This wheel turns a tool carousel in eight steps of 45 degrees and holds it still between them. The datum is the underside of the carousel's hub, on its axis. The hub has a 55 mm bore, with a bearing's outer ring 3 mm up that must be clamped through a shim, nominally 0.2 mm and picked at assembly to nip the ring by 0.02 to 0.05 mm, and four M6 threads and a 5 mm dowel on a 36 mm radius, the dowel midway between two threads. The fixed shaft inside is 36 mm across.

The crank's axis is 80 mm away. Its roller, 13 mm across, circles at 30.6 mm radius, from 15.5 to 6.5 mm below the datum, and pushes with up to 350 N. Its round lock, 39.96 mm across, must leave almost no play. The crank's disc turns 16 mm below the datum, and a fixed bracket stands 77 mm from the axis. We make 200 a year; grease is monthly and wood dust gets in.

Geometry gives the outside: 80 × cos 22.5° = 73.9 mm radius, so 148 mm across, 3 mm from the bracket. At 15 mm thick it runs 1 mm above the crank's disc.

Eight slots 13.1 mm wide take the roller and end 0.5 mm beyond its deepest point. Between them lie eight 40 mm hollows for the lock. A larger lock would hold better, but the horns between slot and hollow are 4.1 mm wide at the rim, and 46 mm hollows would leave about 1 mm.

The spigot is 2.8 mm high, which with a 0.2 mm shim just reaches the bearing at 3. To clamp it, the shim is picked 0.02 to 0.05 mm thicker than the gap measured. The wheel's 48 mm bore clears the shaft. Screw heads sink 6.5 mm into the underside, so the crank passes beneath.

Roller and lock rub the same faces for years, so the material is 42CrMo4, nitrided. Slots and hollows are milled in one set-up to keep their spacing. Spigot and hollows are ground after hardening.

The part in OpenSCAD (millimetres):

```openscad
// Geneva wheel. The spigot centres it in the hub and clamps the bearings' outer rings through the shim.
// Origin: on the axis, in the wheel's underside; the hub's underside, the brief's datum, lies at z = 15.

$fn = 192;

STATIONS = 8;
STEP = 360 / STATIONS;
EDGE = 0.5;  // chamfer on turned ends
SPIGOT_PLAY = 0.01;
CLEAR = 6.6;  // M6 clearance hole, ISO 273
COUNTERBORE = [11, 6.5];  // diameter, depth
CENTRES = 80;
CRANK_R = CENTRES * sin(STEP / 2);
SLOT_END = CENTRES - CRANK_R - 0.5;
WHEEL_D = 148;
WHEEL_T = 15;
WHEEL_SPIGOT = 2.8;
WHEEL_BORE = 48;
SLOT_W = 13.1;
HOLLOW_D = 40;
BEARING_D = 55;
DOWEL_D = 5;
DOWEL_SLIP = DOWEL_D + 0.02;
HUB_BOLT_R = 36;
HUB_BOLTS = 4;
eps = 0.01;

module polar(radius, angle) {
    rotate(angle) translate([radius, 0]) children();
}

module ring_of(radius, count, start = 0) {
    for (i = [0 : count - 1])
        polar(radius, start + 360 * i / count) children();
}

module slot() {
    hull()
        for (x = [SLOT_END, 2 * CENTRES - SLOT_END])
            translate([x, 0]) circle(d = SLOT_W);
}

module wheel_profile() {
    difference() {
        circle(d = WHEEL_D);
        ring_of(CENTRES, STATIONS) circle(d = HOLLOW_D);
        ring_of(0, STATIONS, STEP / 2) slot();
    }
}

module spigot() {
    r = (BEARING_D - SPIGOT_PLAY) / 2;
    h = WHEEL_T + WHEEL_SPIGOT;
    rotate_extrude()
        polygon([[0, 0], [r, 0], [r, h - EDGE], [r - EDGE, h], [0, h]]);
}

module through_hole(d) {
    translate([0, 0, -eps])
        cylinder(d = d, h = WHEEL_T + WHEEL_SPIGOT + 2 * eps);
}

module hub_bolt_hole() {
    through_hole(CLEAR);
    translate([0, 0, -eps])
        cylinder(d = COUNTERBORE[0], h = COUNTERBORE[1] + eps);
}

module wheel() {
    difference() {
        union() {
            linear_extrude(WHEEL_T) wheel_profile();
            spigot();
        }
        through_hole(WHEEL_BORE);
        ring_of(HUB_BOLT_R, HUB_BOLTS) hub_bolt_hole();
        polar(HUB_BOLT_R, STEP) through_hole(DOWEL_SLIP);
    }
}

wheel();
```
